This piece joins a NEMA 11 motor to a slide's base and holds the ball screw's thrust bearings; 500 a year. Datum: base end face x 0, centre line y 0, base underside z 0.
- Base: M3 threads y ±18, z 6.5; 2 mm dowels y ±6, z 4.5, 3 proud.
- Screw axis z 15; its height must adjust ±0.3 at assembly.
- Bearings: two 6 x 15 x 5 from x 1, held by an M16 x 0.5 ring, x 11 to 15.5.
- Lock nut x 16 to 20, turned by a 14.5 mm socket from the motor end; its M2 set screw at x 18, z 15 is reached from +y. Coupling 13 across, x 20.5 to 34; clamp screw at x 22.75, z 19.2, reached from +y.
- Motor: face x 36.5, 28 square, M2.5 on a 23 square, threads 2.5 deep, pilot 22 x 2.
- Lid on the +y side: M3 at (x 13.5, z 20.5) and (32, 9).

Thrust ±300 N. Stay between z 0 and 30. Dry indoor air.

Bearings and motor must share one axis, so bearing seat, thread and 22 mm pilot are bored from the motor side in one set-up. Aluminium 6061 is strong enough: 300 N on the 1 mm lip in front of the bearings is 300 / (π x 15 x 1) = 6 MPa of shear. The part is milled.

Ears 8 mm thick carry the M3 screws. Their 3.6 mm holes and the upright dowel slots, 2.05 mm wide, fix the bracket sideways but allow the 0.3 mm of height. At 300 N each screw pulls 300 x 14 / 5.5 / 2 = 382 N about the lower edge.

The thread ends in a 16.4 mm undercut, so the ring seats on the bearings. A 16.2 mm chamber passes the socket, and an 11 x 12 mm window reaches the clamp screw and the lock nut's set screw. The underside is relieved to z 5, with channels for the lower motor screws. The pilot recess is 2.3 mm deep.

The part in CadQuery (millimetres):

```python
"""Bracket. The face that lies on the base is at x = 0."""

import cadquery as cq

SIDES = (-1, 1)
PITCH = {1.6: 0.35, 2: 0.4, 2.5: 0.45, 3: 0.5, 4: 0.7}
CLEARANCE = {1.6: 1.8, 2: 2.2, 2.5: 2.9, 3: 3.4, 4: 4.5}
RUN_OUT = 2  # pitches of core hole under a blind thread
LEAD_IN = 0.3
AXIS_Z = 15
END_HOLE_Y = 18
END_HOLE_Z = 6.5
DOWEL_Y = 6
DOWEL_Z = 4.5
DOWEL_DEPTH = 3.5
BRACKET_L, BRACKET_W = 36.5, 28
BRACKET_LOW, BRACKET_TOP = AXIS_Z - BRACKET_W / 2, 23
CROWN_X, CROWN_Y, CROWN_Z, CROWN_R = 2.5, (-6.5, 11), 24.2, 2.2
FLANGE_T, FLANGE_EDGE = 4, 1.5
FLANGE_X = BRACKET_L - FLANGE_T
EAR_T, EAR_R, EAR_EDGE, EAR_ROOT = 8, 4.5, 4, 1.6
SETTLE, DOWEL_SLOT_W = 0.3, 2.05  # how far it can be set up or down on the base, and the width of its slots for the dowels
EAR_HOLE = 3 + 2 * SETTLE  # ISO 273 coarse, for M3
NOTCH_L, NOTCH_Y, NOTCH_Z, NOTCH_R = 4.5, 10, 18, 1.8
BELLY_X, BELLY_Z = (EAR_T, 30.5), 5
HEAD_ROOM_D, HEAD_ROOM_X, HEAD_SLOT_W, HEAD_SLOT_Y, HEAD_SLOT_Z = 5, 18, 4, 9.5, 6.1
KEY_HOLE = 3
LIP_T, LIP_D = 1, 12
FIXED_BEARING = (6, 15, 5)  # angular contact, a pair
RETAINER_X = LIP_T + 2 * FIXED_BEARING[2]
RETAINER_D = 16
UNDERCUT_D, UNDERCUT_X = 16.4, (RETAINER_X - 0.3, 13)  # the thread runs out in it
CHAMBER_D, CHAMBER_X = 16.2, 16
OPENING_X, OPENING_H, OPENING_R = (16.5, 27.5), 12, 2.2
SPARE_TAPS, SPARE_PINS, SPARE_PIN_D, SPARE_DEPTH = [(21, AXIS_Z), (21, 9.2)], [(25.3, 7.3), (33, 7.3)], 1.6, 3
LID_SCREWS, LID_THREAD = [(13.5, 20.5), (32, 9)], 5.3
MOTOR_SQUARE = 23
PILOT_D = 22
PILOT_DEPTH = 2.3


def core_d(d):
    return round(d - PITCH[d], 2)


def core_depth(d, depth):
    return depth + RUN_OUT * PITCH[d]


def tapped(part, points, d, depth):
    """Blind threads, with their lead-in, down from the part's workplane."""
    return (
        part.pushPoints(points)
        .cskHole(d, d + 2 * LEAD_IN, 90, depth)
        .pushPoints(points)
        .hole(core_d(d), core_depth(d, depth))
    )


def both_sides(half):
    """A whole outline from its half at positive u."""
    return [*half, *[(-u, v) for u, v in reversed(half)]]


def ear_outline():
    """Half the bracket's face on the base, as corners (y, z)."""
    half, tip, top = BRACKET_W / 2, END_HOLE_Y + EAR_R, END_HOLE_Z + EAR_R
    return [(tip, BRACKET_LOW), (tip, top), (half, top), (half, BRACKET_TOP)]


half, low_screws = BRACKET_W / 2, AXIS_Z - MOTOR_SQUARE / 2

# Body, ears, crown and motor flange
body = cq.Workplane("XY", origin=(0, 0, BRACKET_LOW)).box(
    FLANGE_X, BRACKET_W, BRACKET_TOP - BRACKET_LOW, centered=(False, True, False)
)
ears = (
    cq.Workplane("YZ")
    .polyline(both_sides(ear_outline()))
    .close()
    .extrude(EAR_T)
    .edges("|X and (<Y or >Y)")
    .fillet(EAR_EDGE)
    .edges("|X")
    .filter(lambda e: abs(e.Center().y) < half + 1 and e.Center().z < BRACKET_TOP - 1)
    .fillet(EAR_ROOT)
)
flange = (
    cq.Workplane("XY", origin=(FLANGE_X, 0, BRACKET_LOW))
    .box(FLANGE_T, BRACKET_W, BRACKET_W, centered=(False, True, False))
    .edges("|X and >Z")
    .chamfer(FLANGE_EDGE)
)
crown = (
    cq.Workplane("XY", origin=(0, 0, BRACKET_TOP))
    .polyline(
        [
            (CROWN_X, CROWN_Y[0]),
            (FLANGE_X, CROWN_Y[0]),
            (FLANGE_X, -half),
            (FLANGE_X + 1, -half),
            (FLANGE_X + 1, half),
            (FLANGE_X, half),
            (FLANGE_X, CROWN_Y[1]),
            (CROWN_X, CROWN_Y[1]),
        ]
    )
    .close()
    .extrude(CROWN_Z - BRACKET_TOP)
    .edges("|Z")
    .filter(lambda e: abs(e.Center().x - FLANGE_X) < 1e-6 and abs(e.Center().y) < half - 1)
    .fillet(CROWN_R)
)
bracket = body.union(ears).union(flange).union(crown)

# Notches at the upper front corners
notches = (
    cq.Workplane("XY")
    .box(NOTCH_L, half, half, centered=False)
    .edges("|X")
    .fillet(NOTCH_R)
    .translate((0, NOTCH_Y, NOTCH_Z))
    .mirror("XZ", union=True)
)
bracket = bracket.cut(notches)

# Underside: room for the lower motor screws. A straight key reaches them through the base face, an ISO 2936 key from the side once the bracket is on
belly = cq.Workplane("XY", origin=(BELLY_X[0], 0, 0)).box(
    BELLY_X[1] - BELLY_X[0], BRACKET_W, BELLY_Z, centered=(False, True, False)
)
slot_x = BELLY_X[1] - HEAD_SLOT_W / 2
channels = [(s * MOTOR_SQUARE / 2, low_screws) for s in SIDES]
head_room = cq.Workplane("YZ", origin=(HEAD_ROOM_X, 0, 0)).pushPoints(channels)
head_slots = (
    cq.Workplane("XY", origin=(0, 0, BELLY_Z))
    .pushPoints([(slot_x, s * half) for s in SIDES])
    .slot2D(2 * (half - HEAD_SLOT_Y) + HEAD_SLOT_W, HEAD_SLOT_W, 90)
    .extrude(HEAD_SLOT_Z - BELLY_Z)
)
bracket = (
    bracket.cut(belly)
    .cut(head_room.circle(HEAD_ROOM_D / 2).extrude(slot_x - HEAD_ROOM_X))
    .cut(head_room.sphere(HEAD_ROOM_D / 2, combine=False))
    .cut(head_slots)
    .copyWorkplane(cq.Workplane("YZ"))
    .pushPoints(channels)
    .circle(KEY_HOLE / 2)
    .cutBlind(BELLY_X[0])
)

# On the axis: lip, bearing seat, retainer thread with its undercut, coupling chamber, NEMA 11 pilot
bore = (
    cq.Workplane("XY", origin=(0, 0, AXIS_Z))
    .polyline(
        [
            (0, 0),
            (0, LIP_D / 2),
            (LIP_T, LIP_D / 2),
            (LIP_T, FIXED_BEARING[1] / 2),
            (UNDERCUT_X[0], FIXED_BEARING[1] / 2),
            (UNDERCUT_X[0], UNDERCUT_D / 2),
            (UNDERCUT_X[1], UNDERCUT_D / 2),
            (UNDERCUT_X[1], RETAINER_D / 2),
            (CHAMBER_X, RETAINER_D / 2),
            (CHAMBER_X, CHAMBER_D / 2),
            (BRACKET_L - PILOT_DEPTH, CHAMBER_D / 2),
            (BRACKET_L - PILOT_DEPTH, PILOT_D / 2),
            (BRACKET_L - LEAD_IN, PILOT_D / 2),
            (BRACKET_L, PILOT_D / 2 + LEAD_IN),
            (BRACKET_L, 0),
        ]
    )
    .close()
    .revolve(360, (0, 0, 0), (1, 0, 0))
)
bracket = (
    bracket.cut(bore)
    .copyWorkplane(cq.Workplane("YZ", origin=(BRACKET_L, 0, AXIS_Z)))
    .rarray(MOTOR_SQUARE, MOTOR_SQUARE, 2, 2)
    .hole(CLEARANCE[2.5], BRACKET_L - BELLY_X[1])
)

# Fixing to the base: the dowels centre it, and their upright slots let its bearings settle at the nut's height
dowels = [(s * DOWEL_Y, DOWEL_Z) for s in SIDES]
dowel_mouth_w = DOWEL_SLOT_W + 2 * LEAD_IN
bracket = (
    bracket.copyWorkplane(cq.Workplane("YZ"))
    .pushPoints([(s * END_HOLE_Y, END_HOLE_Z) for s in SIDES])
    .circle(EAR_HOLE / 2)
    .cutBlind(EAR_T)
    .pushPoints(dowels)
    .slot2D(2 * SETTLE + DOWEL_SLOT_W, DOWEL_SLOT_W, 90)
    .cutBlind(DOWEL_DEPTH)
    .pushPoints(dowels)
    .slot2D(2 * SETTLE + dowel_mouth_w, dowel_mouth_w, 90)
    .cutBlind(2 * LEAD_IN, taper=45)
)

# Far side: opening to the lock nut and coupling, threads for the lid
opening = (
    cq.Workplane("XZ")
    .center(sum(OPENING_X) / 2, AXIS_Z)
    .rect(OPENING_X[1] - OPENING_X[0], OPENING_H)
    .extrude(-half)
    .edges("|Y")
    .fillet(OPENING_R)
)
bracket = bracket.cut(opening).copyWorkplane(cq.Workplane("ZX", origin=(0, half, 0)))
bracket = tapped(bracket, [(z, x) for x, z in LID_SCREWS], 3, LID_THREAD)

# Near side: holes for an optional index sensor
bracket = bracket.copyWorkplane(cq.Workplane("XZ", origin=(0, -half, 0)))
bracket = tapped(bracket, SPARE_TAPS, 2, SPARE_DEPTH)
bracket = bracket.pushPoints(SPARE_PINS).hole(SPARE_PIN_D, SPARE_DEPTH)

result = bracket
```
